Background: a drone's two-bladed propeller folds for packing. This is the blade for rotors that turn clockwise, seen from above.

- It swings on a 4 mm post, 10 mm from the shaft. The propeller's disc is 250 mm across.
- The hub leaves 3.2 mm of height at the post. A washer and a spring take 0.7 mm of it.
- A round boss, 10 mm across, stands on the shaft's axis. The blade must stop against it at 90° to either side.
- The rotor gives 2.9 N at 7,500 rpm for 0.035 N m, and 6.7 N at 11,300 rpm for 0.08 N m, two blades together.
- Blades of a pair must match in weight and shape.
- Rain, salt water, sun.
- 600 a year.

At 11,300 rpm a 2.3 g blade pulls on its post with about 155 N, so weight and strength decide the material. Glass-filled nylon, PA6-GF30, is light and moulds the same every time, which a matched pair needs.

The root is a 9 mm eye, 2.5 mm thick, with a 4.2 mm hole. Its net section is 4.8 × 2.5 = 12 mm², so the pull gives 13 MPa. Half the thrust, 3.35 N at 84 mm, adds at most 56 MPa. Together that is about 70, against roughly 100 for the damp material. Two heels beside the eye meet the boss at 90°.

The chord peaks at about 20 mm close to the root and falls to 4.5 mm at the tip. The angle drops from 16° to 8°, which gives about 100 mm of pitch at three quarters of the radius. Thickness runs from 2.4 to 1 mm. The edges keep a 0.6 mm land, since a mould can't fill a knife edge.

The part in CadQuery (millimetres):

```python
"""Clockwise blade."""

import math
import cadquery as cq

PIVOT_X = 10
YOKE_BOSS_D = 10
ROOT_D, ROOT_T, ROOT_HOLE, NECK_W = 9, 2.5, 4.2, 6
HEEL_ANGLE = 30
HEEL_L = 3
BLADE_ROWS = [  # from the pivot: station, leading edge, trailing edge, pitch angle, thickness
    (8, 6.6, -5, 14, 2.4), (10, 6.6, -8.3, 15, 2.4), (13, 6.5, -11.5, 16, 2.3), (16, 6.4, -12.7, 16, 2.2),
    (20, 6.3, -12.3, 16, 2.1), (26, 6.1, -10.9, 15, 2), (36, 5.7, -8.8, 14, 1.8), (50, 5.2, -6.7, 12, 1.5),
    (65, 4.5, -5.1, 11, 1.3), (80, 3.9, -3.9, 10, 1.2), (98, 3.1, -2.9, 9, 1.1), (107, 2.7, -2.5, 8.5, 1), (115, 2.3, -2.2, 8, 1)]
AEROFOIL = [(0, 0), (0.1, 0.65), (0.3, 1), (0.5, 0.9), (0.75, 0.5), (1, 0)]  # share of the chord, share of the thickness
CAMBER, EDGE_LAND = 0.03, 0.6  # the edges keep a land for the mould


def tan(degrees):
    return math.tan(math.radians(degrees))


def camber_point(row, share, spin):
    """A point (y, z) of a blade section's mean line."""
    _, lead, trail, pitch, _ = row
    y = lead + (trail - lead) * share
    return spin * y, y * tan(pitch) + CAMBER * (lead - trail) * (4 * share * (1 - share) - 1)


def blade(spin):
    first, last = BLADE_ROWS[0], BLADE_ROWS[-1]
    heel = PIVOT_X - YOKE_BOSS_D / 2 / math.cos(math.radians(HEEL_ANGLE))
    flank = [(0, heel), (HEEL_L, heel + HEEL_L * tan(HEEL_ANGLE)), (ROOT_D / 2, heel)]

    sections = []
    for row in BLADE_ROWS:
        mean = [(camber_point(row, share, spin), (EDGE_LAND + (row[4] - EDGE_LAND) * full) / 2) for share, full in AEROFOIL]
        back = [(y, z + half) for (y, z), half in mean]
        face = [(y, z - half) for (y, z), half in mean]
        section = cq.Workplane("YZ", origin=(row[0], 0, 0)).spline(back).lineTo(*face[-1]).spline(face[::-1]).close()
        sections.append(section.val())
    aerofoil = cq.Workplane(obj=cq.Solid.makeLoft(sections))

    sections = []
    for x, width, thick, twist in ((first[0] - 1, NECK_W, ROOT_T, 0), (first[0] + 1, NECK_W, 2.9, first[3]), (first[0] + 12, 4, 1, first[3])):
        # the neck twists into the aerofoil
        rise = spin * tan(twist) * width / 2
        corners = [(-width / 2, -rise - thick / 2), (width / 2, rise - thick / 2), (width / 2, rise + thick / 2), (-width / 2, thick / 2 - rise)]
        sections.append(cq.Workplane("YZ", origin=(x, 0, 0)).polyline(corners).close().val())
    neck = cq.Workplane(obj=cq.Solid.makeLoft(sections, True))

    root = (
        cq.Workplane("XY")
        .circle(ROOT_D / 2)
        .extrude(ROOT_T / 2, both=True)
        .union(cq.Workplane("XY").box(first[0] - 1, NECK_W, ROOT_T, centered=(False, True, True)))
        .union(
            cq.Workplane("XY")
            .polyline([(x, -y) for x, y in flank] + flank[::-1])
            .close()
            .extrude(ROOT_T / 2, both=True)
        )
        .cut(cq.Workplane("XY").circle(ROOT_HOLE / 2).extrude(ROOT_T, both=True))
    )

    # the leading edge sweeps back at the tip
    rake = (
        cq.Workplane("XY")
        .moveTo(last[0] - 5, spin * 3)
        .threePointArc((last[0] - 2, spin * 1.7), (last[0] + 0.5, spin * -1))
        .lineTo(last[0] + 2, spin * 5)
        .close()
        .extrude(ROOT_T, both=True)
    )
    return aerofoil.union(neck).union(root).cut(rake)


result = blade(1).mirror("XZ")
```
